- Carries the electrical gear of a test rig inside a closed steel cabinet.
- It goes in through a 430 x 640 mm opening and stands on four M6 pillars, at ±195 and ±295 mm from its middle.
- Gear, width x height in mm: seven amplifiers 40 x 168; controller 180 x 90; power supply 60 x 125; safety relay 45 x 100; breaker 54 x 96; mains filter 60 x 110; two contactors 45 x 80; two terminal blocks 90 x 50; fuse block 54 x 30; load cell amplifier 36 x 30; two brake relays 28 x 30. In all, 11 kg.
- Each unit has two M4 screws on its centreline, 6 mm above and below it. The gear is fitted once the panel stands in the cabinet, where its back can't be reached.
- The panel must be earthed, by an M5 screw, and earth the gear's cases.
- One a year.

The opening limits the size: 420 x 620 mm goes through with 5 mm at each side and 10 mm above and below.

Nobody can get a nut behind it once it is in, so every unit screws into the panel itself. At 4.76 mm thick an M4 thread has nearly seven turns, and the plate carries 11 kg on its four corners without ribs.

Bare 5052 needs no coat against rust, so cases and the earth lug touch metal directly. Paint would have to be scraped off at each screw.

The seven amplifiers stand in one row at the top, 54 mm apart, which leaves 14 mm between them. The controls sit in the middle. Along the bottom come breaker, filter, contactors and terminals, in the order in which the current passes.

It is laser-cut with its forty M4 holes and one M5 hole ready for tapping.

The model, in CadQuery:

```python
"""Gear panel."""

import cadquery as cq


def grid(us, vs):
    return [(u, v) for u in us for v in vs]


def corners(u, v):
    return grid((-u, u), (-v, v))


PLATE_5 = 4.76
CLEARANCE = {3: 3.4, 4: 4.5, 5: 5.5, 6: 6.6, 8: 9}
PANEL = (420, 620)
PANEL_SCREWS = corners(195, 295)
PANEL_EARTH = (140, -290)
GEAR = {  # width, height, depth, and places on the panel
    "Servo amplifier": (40, 168, 135, [(-162 + 54 * k, 180) for k in range(7)]),
    "Controller": (180, 90, 85, [(-95, -20)]),
    "Power supply": (60, 125, 115, [(45, -20)]),
    "Safety relay": (45, 100, 115, [(125, -20)]),
    "Breaker": (54, 96, 75, [(-155, -200)]),
    "Mains filter": (60, 110, 50, [(-80, -200)]),
    "Contactor": (45, 80, 85, [(-10, -200), (50, -200)]),
    "Terminal block": (90, 50, 45, [(140, -200), (155, -117)]),
    "Fuse block": (54, 30, 60, [(-10, -107)]),
    "Cell amplifier": (36, 30, 60, [(-58, -107)]),
    "Brake relay": (28, 30, 55, [(-175, -107), (-140, -107)]),
}


def holes(body, d, points):
    """A tapped hole has its thread's major diameter."""
    return body.faces(">Z").workplane(origin=(0, 0, 0)).pushPoints(points).hole(d)


def gear_screws(name):
    _, h, _, spots = GEAR[name]
    return [(u, v + s * (h / 2 + 6)) for u, v in spots for s in (-1, 1)]


panel = cq.Workplane("XY").box(*PANEL, PLATE_5, centered=(True, True, False)).edges("|Z").fillet(5)
panel = holes(panel, CLEARANCE[6], PANEL_SCREWS)
panel = holes(panel, 4, [q for name in GEAR for q in gear_screws(name)])
panel = holes(panel, 5, [PANEL_EARTH])

result = panel
```
